A servo motor's stator is built from twelve tooth packs, each of 114 sheets at 0.351 mm pitch. The last nine sheets at either end of a pack must make room for moulded insulation. Datum: motor axis, tooth along x.

- Sheets between: tooth 6 wide, slot floor at x = 33.3, outside diameter 75, shrunk into a housing.
- Insulation skirts, 0.8 thick and 2.9 long, lie along both tooth sides and the slot floor, flush with the full sheets.
- The rotor needs a 42.4 bore.
- Adjacent packs meet at ±15° and lock by a 1.2 round dovetail, 36.2 out along the joint and 0.4 past it.
- Stacking pegs, 1.6 across, at x = 26 and 34.4.
- It carries alternating flux like its neighbours.
- 10.8 million a year.

Nine sheets make 3.16 mm, just more than the 2.9 mm skirts, so only these sheets give up metal. Each edge beside a skirt moves back by 0.85 mm: the skirt plus 0.05 of play. The tooth becomes 4.3 mm wide and the slot floor moves to x = 34.15. The skirts on the floor end 8.4 mm from the tooth's middle, so the cut ends at 8.45, and from there to the joint the floor stays at 33.3. The pole shoe goes too, because the insulation passes there.

The price is flux area. Eighteen of 114 sheets lose 28% of their tooth width, so the whole tooth loses about 4.5%.

Material is the 0.35 mm M270-35A of the rest of the pack, blanked and stacked in the same die. The pegs are sheared half a sheet deep and are 0.02 larger than the pits they enter, so a pack holds together in the press. With pegs on every sheet, though, each pack would lock to the next one as well. In the one sheet at the pegged end of each pack, 1.6 holes pierced right through take the place of the pegs and pits, so that the packs come apart. The program draws that sheet too, as pierced_sheet. The dovetail's socket has 0.03 of play all round, for joining the packs after winding. If the slot floor were cut back all the way to the joint, only 0.29 mm of metal would be left beside the socket, less than the sheet's own 0.35 mm, and so thin a lip would bend or tear in blanking. That is why the cut ends with the skirts: the thinnest metal is then 0.43 mm, between the socket and the corner of the cut, and the dovetail stays in line with those of the full sheets.

The part in CadQuery (millimetres):

```python
"""End lamination."""

import math
import cadquery as cq

FRAME = 80
HALF = FRAME / 2
TEETH = 12
SHEET = 0.35
TOOTH_ANGLE = 360 / TEETH
STATOR_D, STATOR_BORE = 75, 42.4
TOOTH_W, SHOE_BACK, YOKE_FACE = 6, 22.2, 33.3
DOVETAIL_D, DOVETAIL_AT, DOVETAIL_OUT, DOVETAIL_PLAY = 1.2, 36.2, 0.4, 0.03
INTERLOCK_D, INTERLOCK_FIT = 1.6, 0.02  # pegs, sheared half a sheet deep, each tight in the pit of the next sheet
STATOR_INTERLOCKS = [(26, 0), (34.4, 0)]
SKIRT_T = 0.8
SKIRT_END = 8.4                     # from the tooth's middle to the end of the skirt on the slot floor
FORMER_PLAY = 0.05

SLOT_SLOPE = math.tan(math.radians(TOOTH_ANGLE / 2))
SLOT_IN, SLOT_OUT, SLOT_SIDE = SHOE_BACK, YOKE_FACE, TOOTH_W / 2


def stator_outline(thickness):
    """One tooth with its twelfth of the yoke, along x. The end sheets are cut back, so that the formers' skirts lie flush in the slot."""
    half_angle, recess = TOOTH_ANGLE / 2, SKIRT_T + FORMER_PLAY
    side, yoke = SLOT_SIDE - recess, SLOT_OUT + recess
    # the floor is cut back only as far as the skirt reaches, which leaves metal beside the dovetail's socket
    cut_end = [(yoke, SKIRT_END + FORMER_PLAY), (SLOT_OUT, SKIRT_END + FORMER_PLAY)]
    tooth = [(SLOT_IN - 3, side), (yoke, side), *cut_end, (SLOT_OUT, SLOT_OUT * SLOT_SLOPE), (HALF, HALF * SLOT_SLOPE)]

    ring = cq.Workplane("XY").circle(STATOR_D / 2).circle(STATOR_BORE / 2).extrude(thickness)
    dovetail = (
        cq.Workplane("XY")
        .transformed(rotate=(0, 0, half_angle))
        .moveTo(DOVETAIL_AT, DOVETAIL_OUT)
        .circle(DOVETAIL_D / 2)
        .extrude(thickness)
    )
    socket = (
        cq.Workplane("XY")
        .transformed(rotate=(0, 0, -half_angle))
        .moveTo(DOVETAIL_AT, DOVETAIL_OUT)
        .circle(DOVETAIL_D / 2 + DOVETAIL_PLAY)
        .extrude(thickness)
    )
    return (
        cq.Workplane("XY")
        .polyline([(x, -y) for x, y in tooth] + tooth[::-1])
        .close()
        .extrude(thickness)
        .intersect(ring)
        .union(dovetail)
        .cut(socket)
    )


thickness = SHEET
interlocks = STATOR_INTERLOCKS

pegs = (
    cq.Workplane("XY")
    .workplane(offset=thickness)
    .pushPoints(interlocks)
    .circle((INTERLOCK_D + INTERLOCK_FIT) / 2)
    .extrude(thickness / 2)
)
pits = cq.Workplane("XY").pushPoints(interlocks).circle(INTERLOCK_D / 2).extrude(thickness / 2)

sheet = stator_outline(thickness).union(pegs).cut(pits)

result = sheet
```
